A breaker's spring drive works between two 4 mm side plates with 12 mm holes, whose inner faces are 64 mm apart, and eight fixed bars across that space serve as pivots or stops for its levers: 4,800 a year. A lever 12 mm wide turns midway between the plates on a bush with a 16 mm bore. The most heavily loaded bar carries a lever with equal arms, pushed slantwise at one end with 4 kN and resisted at the other by 3.8 kN, so that 7.8 kN press on the bar's middle at every closing; the drive stands in a dry, gasketed box at -40 to +40 °C.

Bending decides the material. Each plate takes 3.9 kN, which acts about 31 mm from the middle of the lever's half: 121 N·m, or about 300 N/mm² in a 16 mm bar. That comes back with every operation and is too near the 355 N/mm² yield of structural steel, so the bar is turned from tempered 42CrMo4. At 12 mm throughout it would reach about 700 N/mm².

The middle is ground to 15.95 mm, which leaves 0.05 mm of play in the bush. Both ends step down to 11.95 mm for 4 mm, the thickness of a plate. The shoulders catch the bar between the plates, so it needs no clip or screw, and its ends finish flush outside.

The reduced ends lie in the plates, where there is little bending left: 3.9 kN x 2 mm gives about 47 N/mm². All eight places take the same bar. Zinc plating protects only the ends and shoulders, as the ground middle is masked to keep its size; those 64 mm stay bare steel, which a film of oil keeps from rust in the dry box.

CAD program (CadQuery, mm):

```python
"""Pivot bar."""

import cadquery as cq

RUN = 0.05  # running clearance, off the shaft
PLATE_IN = 32
PLATE_T = 4
PLATE_OUT = PLATE_IN + PLATE_T
PIVOT_D = 16
PIVOT_END_D = 12


bar = (
    cq.Workplane("XY")
    .cylinder(2 * PLATE_OUT, (PIVOT_END_D - RUN) / 2)
    .edges("%CIRCLE")
    .chamfer(0.3)
    .union(cq.Workplane("XY").cylinder(2 * PLATE_IN, (PIVOT_D - RUN) / 2))
)

result = bar
```
